The second gear of a small servo turns on two hardened steel journals, 1.98 mm across and 2.3 long, and each needs a bearing in glass-filled nylon; that makes 200,000 a year. The hole in the nylon is 3.6 mm across and at least 2.3 deep, in a boss that reaches at least 2.8 from its axis, and the gear's shoulders, 3.5 and 3.8 mm across, must run on faces 0.3 mm above the bosses. At stall the journal presses with up to 82 N, unloaded it turns at about 950 rpm, and it is greased once for life.

Run straight in the nylon, the journal would press on its own narrow width and the shoulder would rub the boss. A flanged bush solves both. Brass C360 runs well against hardened steel with grease and is quick to turn from bar.

The bore is reamed to 2.00 mm, 0.02 over the journal. The seat is knurled to 3.64, so it bites into the 3.6 hole, and its 1.9 mm short of the end chamfer spreads the load to 82 / (3.6 × 1.9) = 12 MPa on the nylon. The flange is 0.3 thick, which sets the running face at its height, and 4.6 across, so it covers the whole shoulder and stops the press. With 2.5 mm overall the bush stays clear of the hole's floor. A 0.2 chamfer leads the journal in, and a small one at the other end starts the seat.

CAD program (CadQuery, mm):

```python
"""Arbor bush."""

import cadquery as cq

LEAD_IN = 0.3
PIN_D = 2
FLANGE_W = 0.5
FLANGE_T = 0.3
BUSH_PRESS = 0.04
ARBOR_BUSH_D = 3.6
BUSH_L = 2.5
ARBOR_BUSH = (ARBOR_BUSH_D, BUSH_L, PIN_D)
GAP = 0.2


def bush(seat_d, length, bore):
    """Origin: the flange's thrust face. The seat is knurled."""
    outside, flange = (seat_d + BUSH_PRESS) / 2, seat_d / 2 + FLANGE_W
    return (
        cq.Workplane("XZ")
        .polyline([
            (bore / 2 + GAP, 0),
            (flange, 0),
            (flange, FLANGE_T),
            (outside, FLANGE_T),
            (outside, length - LEAD_IN),
            (outside - LEAD_IN / 2, length),
            (bore / 2, length),
            (bore / 2, GAP),
        ])
        .close()
        .revolve(360, (0, 0), (0, 1))
    )


result = bush(*ARBOR_BUSH)
```
